Behind this cover two exhaust filter cartridges sit side by side in a pump's oil separator, and clean gas leaves through it into a G1 1/4 pipe. With the middle of the opening as datum, the window is 158 × 74 mm with round ends, the M6 threads are at the corners of a 168 × 72 mm rectangle and at 36 mm above and below the middle, on lands 18 mm wide, and a flat gasket lies between. Each cartridge, 42 mm to either side, is held by a coil spring 24 mm outside and 19 mm inside, which pushes with about 120 N when its outer end seats 7 mm beyond the cover's contact face; the springs must come away with the cover. Demand is 1,200 a year.

Load is light: two springs give 240 N, or 40 N a screw. The shape follows from the gasket, the pipe and the springs, and A356 cast in a permanent mould gives it with little machining.

The plate is 184 × 88 mm and 12 mm thick, hollowed 7 mm deep over the window. That puts the spring seats at the right depth and leaves a 5 mm wall. Lands 18 mm wide stay solid round the two middle screws, which would otherwise fall on the hollow's edge.

Each spring slips over a peg turned to 19.3 mm. The 0.3 mm of interference grips the end coil, so the spring stays on the cover. The pegs are cored 11 mm wide, so that they freeze together with the wall.

A 56 mm boss, 30 mm high in all, gives the pipe thread its length and more than 6 mm of wall. The port clears the pegs by 11 mm.

CAD program (CadQuery, mm):

```python
"""Exhaust cover."""

from math import radians, tan
import cadquery as cq

G114 = (41.91, 2.309)
DIE_DRAFT = 2
BLEND = 3
MIST_X = (-42, 42)
MIST_WINDOW = 74
COVER_T = 12
EXHAUST_W, EXHAUST_H, EXHAUST_BOSS, EXHAUST_L, EXHAUST_ROOM, EXHAUST_SPAN = 184, 88, 56, 30, 7, MIST_X[1] - MIST_X[0] + MIST_WINDOW
EXHAUST_CORNERS, EXHAUST_MIDDLE, TAB = [(84, 36), (-84, 36), (-84, -36), (84, -36)], [(0, 36), (0, -36)], 9
EXHAUST_SCREWS = EXHAUST_CORNERS + EXHAUST_MIDDLE
MIST_SPRING = dict(wire=2.5, outer=24)
MIST_PEG = MIST_SPRING["outer"] - 2 * MIST_SPRING["wire"] + 0.3  # grips the end coil
MIST_PEG_CORE = 11  # the pegs are hollow, so that they freeze with the wall


def turned(*outline):
    return cq.Workplane("XZ").polyline(outline).close().revolve(360, (0, 0, 0), (0, 1, 0))


def cone(d, z0, z1, draft=DIE_DRAFT):
    """A drafted boss, d across at z0."""
    return turned((0, z0), (d / 2, z0), (d / 2 - abs(z1 - z0) * tan(radians(draft)), z1), (0, z1))


def pad(w, h, r, length, draft):
    """A block with round corners that rises from the XY plane."""
    outline = cq.Sketch().rect(w, h).vertices().fillet(r)
    return cq.Workplane("XY").placeSketch(outline).extrude(length, taper=draft)


def domed(body, r=BLEND):
    """The shape with its top edges rounded."""
    return body.faces(">Z").edges().fillet(r)


# plate and exhaust boss, blended where they meet
cover = (
    pad(EXHAUST_W, EXHAUST_H, 8, COVER_T, DIE_DRAFT)
    .union(cone(EXHAUST_BOSS, COVER_T - 1, EXHAUST_L))
    .edges(cq.selectors.BoxSelector(
        (-EXHAUST_BOSS / 2 - 1, -EXHAUST_BOSS / 2 - 1, COVER_T - 0.5),
        (EXHAUST_BOSS / 2 + 1, EXHAUST_BOSS / 2 + 1, COVER_T + 0.5),
        boundingbox=True,
    ))
    .fillet(BLEND)
)

cover = cover.cut(domed(pad(EXHAUST_SPAN - 2, MIST_WINDOW - 2, MIST_WINDOW / 2 - 3, EXHAUST_ROOM, 5)))

land = pad(2 * TAB, 14, 4, EXHAUST_ROOM + 1, -DIE_DRAFT)
for way in (1, -1):  # lands of the middle screws
    cover = cover.union(land.translate((0, way * (MIST_WINDOW / 2 - 3), 0)))

peg = turned((0, 0), (MIST_PEG / 2 - 1, 0), (MIST_PEG / 2, 1.5), (MIST_PEG / 2, EXHAUST_ROOM), (0, EXHAUST_ROOM))
peg_core = domed(cone(MIST_PEG_CORE, 0, EXHAUST_ROOM, 5), 1.5)
for x in MIST_X:  # spring pegs
    cover = cover.union(peg.translate((x, 0, 0))).cut(peg_core.translate((x, 0, 0)))

exhaust = cq.Workplane("XY").circle(G114[0] / 2).extrude(EXHAUST_L)  # G1 1/4 exhaust
screws = cq.Workplane("XY").pushPoints(EXHAUST_SCREWS).circle(6.6 / 2).extrude(COVER_T)

result = cover.cut(exhaust).cut(screws)
```
